Bottom plate of a small bogie. Datum: middle of its top face; y along the rail.

- It joins two posts, feet 22 × 32 at x ±53. Each has M6 threads at y ±8.5, and 4 mm dowel holes at y 0, 6.5 either side of its middle.
- Two springs, 16 across and 33 long as fitted, push up from (31, -22) and (-31, 22) against seats at height 30. Each gives up to 500 N.
- Inside each spring an 8 × 35 pin must stand up to height 27.8.
- The bogie swings on a pin at height 34. A fixed bar, 32 wide along y, has its top at height -22; the plate must meet it at 25° each way.
- Fixed ears stand at x ±65.2.
- Damp galleries; 240 a year.

The plate's underside is the swing stop, which sets its main sizes. At 10 thick its underside lies 44 below the pin and meets the bar's edge at just 25°. Contact falls 38.2 from the middle, so the plate is 80 long, reaching 1.8 past it. It is 128 wide, flush with the posts and 1.2 clear of each ear.

The M6 heads sink into counterbores 6 deep, with 4 left under them. This keeps the underside flat, but the swing doesn't call for it: heads 10 across that stood out by 6 would reach 51.8 from the pin, and the bar's top lies 56 below it. Pressed dowels locate the posts, so the screws only clamp.

Each spring sits in a pocket 17 across and 3 deep, which gives its fitted length. The stop pin goes down to 7.2 in the same place, leaving a floor of 2.8. Stress is only about 10 MPa, as 500 N acts 22 from the post's middle. Milled 6061 suits the pockets on two faces.

The model, in build123d:

```python
"""Cradle base. Its top lies on z = 0; its underside meets the fixed bar at each end of the swing.

POST_FOOT, ARM_SEAT_Z and ARM_STOP_Z count from the pin on which the bogie swings, 34 above the top.
"""

import math
from build123d import *

LEAD_IN = 0.5
PRESS = 0.02
DOWEL_D = 4
POST_IN = 42
POST_OUT = 64
POST_FOOT = -34
POST_X = (POST_IN + POST_OUT) / 2
POST_SCREWS = [(POST_X, y) for y in (-8.5, 8.5)]
POST_PINS = [(POST_X + x, 0) for x in (-6.5, 6.5)]
BASE_T, BASE_W = 10, 80
ARM_IN = 21
ARM_OUT = 41
ARM_GIVE = 5
ARM_X = (ARM_IN + ARM_OUT) / 2
ARM_SPRING_Y, ARM_SPRING_D, SEAT_DEPTH, ARM_SEAT_Z, ARM_STOP_D, ARM_STOP_L = -22, 16, 3, -4, 8, 35
ARM_STOP_Z = ARM_SEAT_Z + round((ARM_SPRING_Y - 0.4 * ARM_STOP_D) * math.tan(math.radians(ARM_GIVE)), 1) - ARM_STOP_L
CLEAR = {2: 2.4, 2.5: 2.9, 3: 3.4, 4: 4.5, 5: 5.5, 6: 6.6, 8: 9, 12: 13}
UP = Rot(0, 0, 0)
DOWN = Rot(180, 0, 0)


def outline(points, radius=0):
    """A closed outline; a point may carry its own corner radius."""
    with BuildSketch() as sketch:
        with BuildLine():
            Polyline(*[p[:2] for p in points], close=True)
        make_face()
        for p in points:
            if r := (p[2] if len(p) > 2 else radius):
                fillet(sketch.vertices().sort_by_distance((*p[:2], 0))[0], r)
    face = sketch.sketch.face()
    return face if face.normal_at().Z > 0 else -face


def stepped(steps, start=0, lead=LEAD_IN):
    """Half the section of a stepped shaft or bore, from (diameter, where it ends); both ends get the lead-in."""
    points, z = [], start
    for d, end in steps:
        points += [(d / 2, z), (d / 2, end)]
        z = end
    (r0, z0), (r1, z1) = points[0], points[-1]
    ends = [(r0 - lead, z0), (r0, z0 + abs(lead))], [(r1, z1 - abs(lead)), (r1 - lead, z1)]
    return ends[0] + points[1:-1] + ends[1] if lead else points


def turned(outside, bore=None, start=0, lead=LEAD_IN):
    """A round piece about z."""
    if isinstance(bore, (int, float)):
        bore = [(bore, outside[-1][1])]
    inner = stepped(bore, start, -lead) if bore else [(0, start), (0, outside[-1][1])]
    with BuildPart() as piece:
        with BuildSketch(Plane.XZ):
            add(outline(stepped(outside, start, lead) + inner[::-1]))
        revolve(axis=Axis.Z)
    return piece.part


def hole(d, depth, head=0, head_depth=0):
    """The room of a hole that goes down from z = 0, with a counterbore if a head is given."""
    return turned([(d, -head_depth), (head, 0)] if head else [(d, 0)], start=-depth, lead=0)


def at(room, places, way=UP):
    """Copies of a room at these points, opening toward way."""
    return [Pos(*p) * way * room for p in places]


with BuildPart() as base:
    with BuildSketch():
        RectangleRounded(2 * POST_OUT, BASE_W, 6)
    extrude(amount=-BASE_T)
    for side in (-1, 1):
        add(at(hole(CLEAR[6], BASE_T, 11, 6), [(side * x, y, -BASE_T) for x, y in POST_SCREWS], DOWN), mode=Mode.SUBTRACT)
        add(at(hole(DOWEL_D - PRESS, BASE_T), [(side * x, y, 0) for x, y in POST_PINS]), mode=Mode.SUBTRACT)
        add(at(hole(ARM_STOP_D + 0.1, POST_FOOT - ARM_STOP_Z, ARM_SPRING_D + 1, SEAT_DEPTH), [(side * ARM_X, side * ARM_SPRING_Y, 0)]), mode=Mode.SUBTRACT)

result = base.part
```
